Green marker light round the right front corner of a truck's plastic cover. It must show from the side and from the front, to within 280 mm of the truck's centreline.

Cover's outer face, in plan, x from the centreline and y back from the front:

- a bow of 2,000 mm radius up to x = 318, then straight at 8° to x = 345
- a corner of 65 mm radius
- a flat side at x = 401 from y = 88

The cover has a slot 10 mm high, centred 205 mm above the floor, from x = 352 round to y = 253. An LED strip 8 wide and 2.5 thick sits in the slot, from x = 359 round to y = 245, and is bonded to the back of this part. Screw heads reach up to 189 mm, and a panel begins at 245. No fastener may show. The part may stand 10 mm proud. Needed: 300 a year.

The cover curves only in plan, so the lens can be a flat strip of acrylic, laser-cut and then bent hot round the corner. No mould is needed for 300 a year.

It is 20 mm high, twice the slot, which leaves a 5 mm band above and below for the adhesive. It also stays 6 mm above the screw heads. At the rear it runs to y = 265, 12 mm past the slot. At the front it runs on to x = 261 (`CORNER_LAMP_X`), so that the green band can be seen from ahead. A longer lens alone doesn't carry the light that far: the LED strip begins at x = 359, and ahead of the slot lies solid cover, so the light stops 79 mm short of the 280 mm asked for. The cover's designer is therefore asked to start the slot at x = 273 and the strip at x = 280, each 79 mm further forward. The lens is drawn to suit, and reaches 12 mm past that slot as at the rear.

The sheet is 5 mm thick, and its inner face follows the cover with 0.2 mm for the glue line. The inside radius at the corner is therefore 65.2 mm. Rounded ends of 8 mm radius leave no sharp corner to catch and peel.

CAD program (CadQuery, mm):

```python
"""Right corner lens."""

import math
import cadquery as cq

BOND = 0.2  # glue line
BODY_HALF = 401
BODY_REAR = 365
FACE_FLAT = 40
BOW_R, BOW_ANGLE = 2000, 8
CORNER_R = 65
CORNER_LAMP_Z, CORNER_LAMP_H, CORNER_LAMP_X, CORNER_LAMP_REAR, LENS_T = 205, 20, 261, 265, 5
HEAD_Z = 1666


def sin(angle):
    return math.sin(math.radians(angle))


def cos(angle):
    return math.cos(math.radians(angle))


def plan(out, rear):
    """The right half of the body's outline, out from the cover's face, closed at y = rear."""
    straight = (BODY_HALF - FACE_FLAT - BOW_R * sin(BOW_ANGLE) - CORNER_R * (1 - sin(BOW_ANGLE))) / cos(BOW_ANGLE)
    corner_x = BODY_HALF - CORNER_R
    corner_y = BOW_R * (1 - cos(BOW_ANGLE)) + straight * sin(BOW_ANGLE) + CORNER_R * cos(BOW_ANGLE)

    def bow(angle):
        return FACE_FLAT + (BOW_R + out) * sin(angle), BOW_R - (BOW_R + out) * cos(angle)

    def corner(angle):
        return corner_x + (CORNER_R + out) * sin(angle), corner_y - (CORNER_R + out) * cos(angle)

    return (
        cq.Workplane("XY")
        .moveTo(FACE_FLAT, -out)
        .threePointArc(bow(BOW_ANGLE / 2), bow(BOW_ANGLE))
        .lineTo(*corner(BOW_ANGLE))
        .threePointArc(corner((BOW_ANGLE + 90) / 2), corner(90))
        .lineTo(BODY_HALF + out, rear)
        .lineTo(FACE_FLAT, rear)
        .close()
    )


def draped(blank, out, t):
    """A sheet t thick that follows the body inside the solid blank, its inner face out from the cover's; its edges stand square to it."""
    core = plan(out, BODY_REAR + 10).extrude(HEAD_Z).intersect(blank)
    wall = core.faces().filter(lambda f: f.normalAt().x > 0.05).vals()
    sheets = [face.thicken(t) for face in wall]
    return cq.Workplane(obj=sheets[0].fuse(*sheets[1:]).clean())


def lamp_band(front, rear, height, out, t):
    """A strip round the right corner at the corner lamp's level, from x = front to y = rear."""
    blank = (
        cq.Workplane("XY")
        .box(BODY_HALF + 40 - front, BODY_REAR + 10, height, centered=(False, False, True))
        .edges("|Y")
        .fillet(0.4 * height)
        .translate((front, -10, CORNER_LAMP_Z))
    )
    end = (
        cq.Workplane("XY")
        .box(BODY_HALF + 40, rear + 40, height + 0.2, centered=(False, False, True))
        .edges("|X")
        .fillet(0.4 * height)
        .translate((0, -40, CORNER_LAMP_Z))
    )
    return draped(blank.intersect(end), out, t)


def make_right_corner_lens():
    return lamp_band(CORNER_LAMP_X, CORNER_LAMP_REAR, CORNER_LAMP_H, BOND, LENS_T)


result = make_right_corner_lens()
```
